We need a seal for the cable entry at the foot of a welding robot. The entry is an opening of 84 × 176 mm in a sloping, unmachined cast face, closed by a flat steel plate of 124 × 216 mm with the same centre. Measured from that centre, six M5 screws pass through at x = ±53 and y = −99, 0 and 99. Each screw has a steel spacer ring, 10 mm across and 2 mm high, which sets the gap between casting and plate. Keep grinding dust and splashed water out. Nothing moves, but the plate comes off for service and must seal again afterwards. 400 a year.

The casting is rough and the gap is fixed at 2 mm, so the seal has to be soft and thicker than the gap. Closed-cell foam 3 mm thick is squeezed by a third: it fills the unevenness, keeps water out of its own cells and springs back when the plate comes off.

The outline follows the plate, 124 × 216 mm, and the window follows the opening, 84 × 176, which leaves a frame 20 mm wide. The six holes are 10.5 mm, so that the foam slips over the spacers and isn't pinched under them. They lie nearer the outer edge, and at least 5.75 mm of unbroken foam remains between each hole and the window. That inner strip does the sealing.

A steel-rule die cuts outline, window and holes in one stroke. It is cheap enough for 400 a year, and foam this soft would deform under a milling cutter.

The part in build123d (millimetres):

```python
"""Inlet gasket."""

from functools import cache
from build123d import *

INLET_PLATE = (124, 216)
INLET_WINDOW = (84, 176)
INLET_CORNER = 6
GASKET_FREE = 3
GASKET_SPACER = 10


def spots(plane, points):
    return [Plane(plane.from_local_coords(tuple(p)), x_dir=plane.x_dir, z_dir=plane.z_dir) for p in points]


INLET_SPOTS = [(i * (INLET_PLATE[0] / 2 - 9), j * (INLET_PLATE[1] / 2 - 9)) for i in (-1, 1) for j in (-1, 0, 1)]


def outline(points):
    """A polygon; a third number rounds that corner."""
    with BuildSketch() as sketch:
        Polygon(*[p[:2] for p in points], align=None)
        for x, y, *r in points:
            if r and r[0]:
                fillet(sketch.vertices().sort_by_distance((x, y, 0))[0], r[0])
    return upright(sketch.face())


def upright(face):
    return face if face.normal_at().Z > 0 else -face


def oblong(at, size, r=0):
    return outline([(at[0] + i * size[0] / 2, at[1] + j * size[1] / 2, r) for i, j in ((-1, -1), (1, -1), (1, 1), (-1, 1))])


def plate(face, thickness, holes=(), windows=()):
    """A flat blank on z = 0; holes are (x, y, d)."""
    with BuildPart() as blank:
        with BuildSketch():
            add(face)
            for x, y, d in holes:
                with Locations((x, y)):
                    Circle(d / 2, mode=Mode.SUBTRACT)
            for window in windows:
                add(window, mode=Mode.SUBTRACT)
        extrude(amount=thickness)
    return blank.part


def holes_at(planes, d):
    return [(p.origin.X, p.origin.Y, d) for p in planes]


@cache
def make_inlet_gasket():
    return plate(oblong((0, 0), INLET_PLATE, INLET_CORNER), GASKET_FREE, holes_at(spots(Plane.XY, INLET_SPOTS), GASKET_SPACER + 0.5), [oblong((0, 0), INLET_WINDOW, INLET_CORNER)])


result = make_inlet_gasket()
```
